The computer behind a robot's round screen needs a rear cover. Depths run back from the glass, x and y from its centre, in mm.

The display's tray ends at depth 7. The circuit board, 104 x 74, lies at 12 to 13.6. An aluminium heat sink, 122 x 61 and centred at y = 2.5, has its base at 19.7 to 21.7, on four posts at (±57, ±10). The cover's 2.2 mm screws must clamp it there. Its fins, 78.5 wide over all and 61 long, run on to 45.7 and need free air.

Four round posts, 6.7 across, stand at (±42, -56.5) and (±18, 56.5). A frame crosses behind at depth 30.

Leads leave at the lower edge between x = -22 and 10, and the camera's lead at the upper edge near x = -9. A USB plug must reach (21, -33) from behind with the cover fitted. Indoor use; 20,000 a year.

The heat sink has to be held and let out at the same time, so the cover is a tray with a large window. It is 130 x 104 mm with 26 mm corners, which passes between the four posts, and runs from depth 7.5 to 26.5. That leaves 3.5 mm to the frame.

ABS, injection moulded with a 1.8 mm wall and 1.5° of draft on the sides, is enough for a part that carries little load.

Four 8 mm bosses reach forward to the heat sink's base at 21.7. The same screws clamp cover and sink to their posts, with their heads sunk in 5 mm wells.

The fin window is 83 x 71 mm, so there is a little over 2 mm beside the outer fins and air can pass at their upper ends. Notches 36 mm wide below and 20 mm wide above let the leads out without threading. A 14 x 10 mm cut-out, which runs into the fin window, takes the USB plug.

The part in CadQuery (millimetres):

```python
"""Face cover. x and y run as in the brief; z = 0 is the front of the glass and z points out of it, so depths are negative here.
The sockets on the circuit board are listed as seen from behind, so their x has the opposite sign."""

import math
import cadquery as cq

draft = 0.6
small_clear_d = 2.5
board_t = 1.6
fin_window = (83, 72)
face_board_z = -12
pad_gap = 1
spreader_t = 2
module = (55, 40, 1.2)
module_stack = 1.5
chip = (15, 15, 2.4)
spreader, spreader_y, spreader_screw = (122, 61), 2.5, (57, 10)
cover, cover_t, cover_rim_z, cover_back_z = (130, 104), 1.8, -7.5, -26.5
face_sockets = {"link": (0, -33, 0), "sound": (20, -33, 0), "usb": (-21, -33, 0), "mic 1": (35, 33, 180), "mic 2": (-35, 33, 180), "mic 3": (-35, -33, 0), "mic 4": (35, -33, 0), "camera": (18, 32, 180), "display": (6, 32, 180)}

slope = math.tan(math.radians(draft))
chip_z = face_board_z - board_t
module_z = chip_z - module_stack - module[2]
spreader_z = module_z - chip[2] - pad_gap
seat_z = spreader_z - spreader_t


def cover_notches():
    """Ways for the two harnesses with the aerial's lead, and for the camera's lead."""
    rim = cq.Workplane("XY", origin=(0, 0, cover_rim_z))
    harnesses = rim.center(-6, -cover[1] / 2).rect(36, 12).extrude(cover_back_z + 6 - cover_rim_z, taper=5)
    camera = rim.center(-8, cover[1] / 2).rect(20, 12).extrude(-7, taper=5)
    return harnesses.add(camera).combine()


outline = cq.Sketch().rect(*cover).vertices().fillet(26)
inside = cq.Sketch().rect(*[side - 2 * cover_t for side in cover]).vertices().fillet(26 - cover_t)

body = (
    cq.Workplane("XY", origin=(0, 0, cover_rim_z))
    .placeSketch(outline)
    .extrude(cover_back_z - cover_rim_z, taper=1.5)
    .faces("<Z")
    .edges()
    .fillet(2.5)
)
cavity = (
    cq.Workplane("XY", origin=(0, 0, cover_rim_z))
    .placeSketch(inside)
    .extrude(cover_back_z + cover_t - cover_rim_z, taper=1.5)
)

boss_h = seat_z - cover_back_z - cover_t
bosses = (
    cq.Workplane("XY", origin=(0, 0, cover_back_z + cover_t))
    .rarray(2 * spreader_screw[0], 2 * spreader_screw[1], 2, 2)
    .circle(8 / 2 + boss_h * slope)
    .extrude(boss_h, taper=draft)
)

body = (
    body.cut(cavity)
    .union(bosses)
    .faces("<Z")
    .workplane(origin=(0, 0, cover_back_z))
    .rarray(2 * spreader_screw[0], 2 * spreader_screw[1], 2, 2)
    .cboreHole(small_clear_d, 5, seat_z - cover_t - cover_back_z)
)

back = cq.Workplane("XY", origin=(0, 0, cover_back_z))

# for the fins
fin_opening = (
    back.center(0, spreader_y + 4)
    .rect(fin_window[0], spreader[1] + 10)
    .extrude(cover_t)
    .edges("|Z")
    .fillet(2)
)

# for the USB plug that loads the software
usb_opening = (
    back.center(-face_sockets["usb"][0], face_sockets["usb"][1])
    .rect(14, 10)
    .extrude(cover_t)
    .edges("|Z")
    .fillet(2)
)

result = body.cut(fin_opening).cut(cover_notches()).cut(usb_opening)
```
